This end shield closes a motor and carries a vacuum pump on its outside. Datum: shaft axis and housing joint, plus toward the pump, y up; mm.

- Housing: bore 110, outside 118. Four M4 tie bolts at radius 63, at 50, 130, 230 and 310°, reach 6 past the joint and pull here.
- Bearing 35 x 11: -9 to 2, pushed toward the pump, 85 N radial. The motor's air gap is 0.3.
- Lip seal 19 x 3: 4 to 7.
- Pump face at 7. A brittle 3 mm graphite plate, reaching corners at (±51, 54), is clamped on it and needs backing all over.
- M5 screws at (±28, ±40) enter 9 deep; at (0, 44) and (0, -40), 10 deep.
- Two 4 mm dowels at (-14, 42) and (14, -40), 8 deep, are reamed during assembly. No chips may reach the motor.
- Windings begin 16.5 behind the joint.

Soap splashes, up to 80 °C, 3,000 a year.

Many bosses on a thin plate, 3,000 times a year, suit a die casting in A380; only the fits, the housing joint, the screw holes and the pump face are then machined.

The 0.3 mm air gap depends on the bearing running true to the housing. The 109.97 mm spigot, the bearing bore and the seal bore can all be reached from the motor side, so they are turned in one clamping.

The plate is a 3.5 mm web, to keep the casting even. That is too thin for an M5 thread in aluminium, so bosses run back to 4 mm behind the joint and give 11 mm of depth. The screws use 9 and 10 of it. The tie bolts get their 6 mm of thread in the thick rim.

The dowel holes are blind, with 2 mm left under the pilot hole, so neither chips nor dowels fall through them into the windings. The four M5 holes at (±28, ±40) do run through to the motor, and their screws go in only after the reaming. Plug all four before it, and pull the plugs once the chips are cleared away.

The pump's upper corners reach beyond the 140 mm disc. The plate follows the pump's outline there, and its face is milled flat, so the graphite is backed right out to its edges.

The part in build123d (millimetres):

```python
"""Front shield."""

import math
from build123d import *

TUBE_R = 59
RIB_R = 70
STATOR_D = 110
TIE_R = 63
TIE_ANGLES = (50, 130, 230, 310)
BEARING_D = 35
BEARING_W = 11
HUB_D = 44
SEAL_D = 19
FRONT_T = 7
FRONT_SEAT = 2
SPIGOT_D = STATOR_D - 0.03
SPIGOT_L = 4
DIE_STOCK = 0.5
BLOCK_W = 104
BLOCK_TOP = 55
BLOCK_R = 5
HEAD_LOW = -60
HEAD_R = 8
HEAD_SCREWS = [(x, y) for x in (-28, 28) for y in (-40, 40)]
CYLINDER_SCREWS = [(0, 44), (0, -40)]
DOWELS = [(-14, 42), (14, -40)]
DOWEL_D = 4
DOWEL_IN = 8
UP = (Align.CENTER, Align.CENTER, Align.MIN)
DOWN = (Align.CENTER, Align.CENTER, Align.MAX)
CUT = Mode.SUBTRACT


def polar(r, angle):
    return (r * math.cos(math.radians(angle)), r * math.sin(math.radians(angle)))


TIES = [polar(TIE_R, a) for a in TIE_ANGLES]


def rounded(corners):
    """A face through corners (x, y, radius), counter-clockwise."""
    with BuildSketch() as s:
        Polygon(*[c[:2] for c in corners], align=None)
        for x, y, r in corners:
            fillet(s.vertices().sort_by_distance((x, y, 0))[0], r)
    return s.sketch


def drafted(sketch, z0, z1, angle):
    """The sketch at z0, extruded to z1 and narrowing by the draft angle."""
    with BuildPart() as p:
        with BuildSketch(Plane.XY.offset(z0)):
            add(sketch)
        extrude(amount=z1 - z0)
        draft(p.faces().filter_by(Plane.XY, reverse=True), Plane.XY.offset(z0), angle if z1 > z0 else -angle)
    return p.part


def turned(*profile):
    """A solid about z through (radius, z)."""
    with BuildPart() as p:
        with BuildSketch(Plane.XZ):
            Polygon(*profile, align=None)
        revolve(axis=Axis.Z)
    return p.part


def head_outline():
    half = [(BLOCK_W / 2, HEAD_LOW, HEAD_R), (BLOCK_W / 2, BLOCK_TOP, BLOCK_R)]
    return rounded(half + [(-x, y, r) for x, y, r in reversed(half)])


def cast_spigot(top):
    r = SPIGOT_D / 2
    return turned((r - 4.6, top), (r - 4, -SPIGOT_L), (r + 0.4, -SPIGOT_L), (r + 0.7, top))


def spigot_cut():
    r = SPIGOT_D / 2
    return turned((r, 0), (r, 0.5 - SPIGOT_L), (r - 0.5, -SPIGOT_L), (80, -SPIGOT_L), (80, 0))


def front_shield_casting():
    """The shield seats on the housing at z = 0 and has its outside toward +z."""
    web, mouth, core = FRONT_T - 3.5, FRONT_SEAT - BEARING_W, BEARING_D / 2 - 0.3
    with BuildSketch() as seat:
        Circle(TUBE_R)
        with Locations(*TIES):
            Circle(5.5)
        Circle(SPIGOT_D / 2 - 2, mode=CUT)
    with BuildPart() as p:
        add(turned((0, web), (RIB_R - 0.2, web), (RIB_R, FRONT_T + DIE_STOCK), (0, FRONT_T + DIE_STOCK)))
        add(drafted(head_outline(), FRONT_T + DIE_STOCK, web, 3))
        add(drafted(seat.sketch, web, -DIE_STOCK, 3))
        add(cast_spigot(web))
        with Locations(*[(*at, -SPIGOT_L) for at in HEAD_SCREWS + CYLINDER_SCREWS]):
            Cone(5, 5.4, web + SPIGOT_L, align=UP)
            Cone(1.9, 1.45, web + SPIGOT_L + 1, align=UP, mode=CUT)
        with Locations(*[(*at, -SPIGOT_L) for at in DOWELS]):
            Cone(3.6, 4, web + SPIGOT_L, align=UP)
        add(turned((0, web), (0, mouth), (HUB_D / 2 - 0.5, mouth), (HUB_D / 2, web)))
        add(turned((0, mouth), (core, mouth), (core - 0.55, FRONT_SEAT - DIE_STOCK), (14.7, FRONT_SEAT - DIE_STOCK), (14.5, web),
                   (SEAL_D / 2 - 0.3, web), (SEAL_D / 2 - 0.7, FRONT_T + DIE_STOCK), (0, FRONT_T + DIE_STOCK)), mode=CUT)
    return p.part


def bearing_bore(mouth, shoulder):
    r = BEARING_D / 2
    return turned((0, mouth), (r + 0.5, mouth), (r, mouth + 0.5), (r, shoulder), (0, shoulder))


with BuildPart() as p:
    add(front_shield_casting())
    split(bisect_by=Plane.XY.offset(FRONT_T), keep=Keep.BOTTOM)
    add([spigot_cut(), bearing_bore(FRONT_SEAT - BEARING_W, FRONT_SEAT)], mode=CUT)
    for places, d in ((TIES, 4), (HEAD_SCREWS + CYLINDER_SCREWS, 5), ([(0, 0)], SEAL_D)):
        with Locations(*places):
            Hole(d / 2)
    with Locations(*[(*at, FRONT_T) for at in DOWELS]):  # blind, so that neither chips nor dowels get into the motor
        Cylinder(DOWEL_D / 2, DOWEL_IN, align=DOWN, mode=CUT)
        Cylinder(DOWEL_D / 2 - 0.15, DOWEL_IN + 1, align=DOWN, mode=CUT)

result = p.part
```
